A machine column has a round opening through which its lift chain is oiled every few weeks. This part closes it.

- Opening: 130 mm across, in a flat, painted, upright steel wall 10 mm thick
- Round the opening the wall has four M4 threads, evenly spaced on a 146 mm circle, at 45° to the upright
- Keeps cutting dust out and oil drops in; there is no pressure on it
- Comes off and goes back with one hand tool, and can't be fitted wrongly
- Visible on one side of the machine, at waist height, so no sharp corners
- Indoors, with some oil
- 120 a year

Nothing presses on this cover, so sheet is enough: a 2 mm disc of DC01, laser-cut and powder coated. At 160 mm across it overlaps the 130 mm opening by 15 mm all round. That leaves room for four M4 screws on a 146 mm circle: their centres lie 8 mm outside the opening and 7 mm inside the disc's edge.

The four 4.5 mm holes are evenly spaced and the disc is the same on both faces, so it fits in any of four positions and either way round. A round outline has no corners to catch a sleeve. I leave out a hinge and a seal: the flat overlap stops dust and stray drops, and four screws are quick enough for a job done every few weeks.

The model, in build123d:

```python
"""Port cover."""

import math
from build123d import *

PORT_COVER = 160
PORT_CIRCLE = 146
PORT_T = 2
CLEAR = {3: 3.4, 4: 4.5, 5: 5.5, 6: 6.6, 8: 9, 10: 11, 12: 13.5, 16: 17.5}
CUT = Mode.SUBTRACT


def circle_of(d, count, start=0, about=(0, 0)):
    return [(about[0] + d / 2 * math.cos(math.radians(start + 360 * k / count)), about[1] + d / 2 * math.sin(math.radians(start + 360 * k / count))) for k in range(count)]


def holes(points, d):
    with Locations(*points):
        Circle(d / 2, mode=CUT)


with BuildPart() as cover:
    with BuildSketch():
        Circle(PORT_COVER / 2)
        holes(circle_of(PORT_CIRCLE, 4, 45), CLEAR[4])
    extrude(amount=PORT_T)

result = cover.part
```
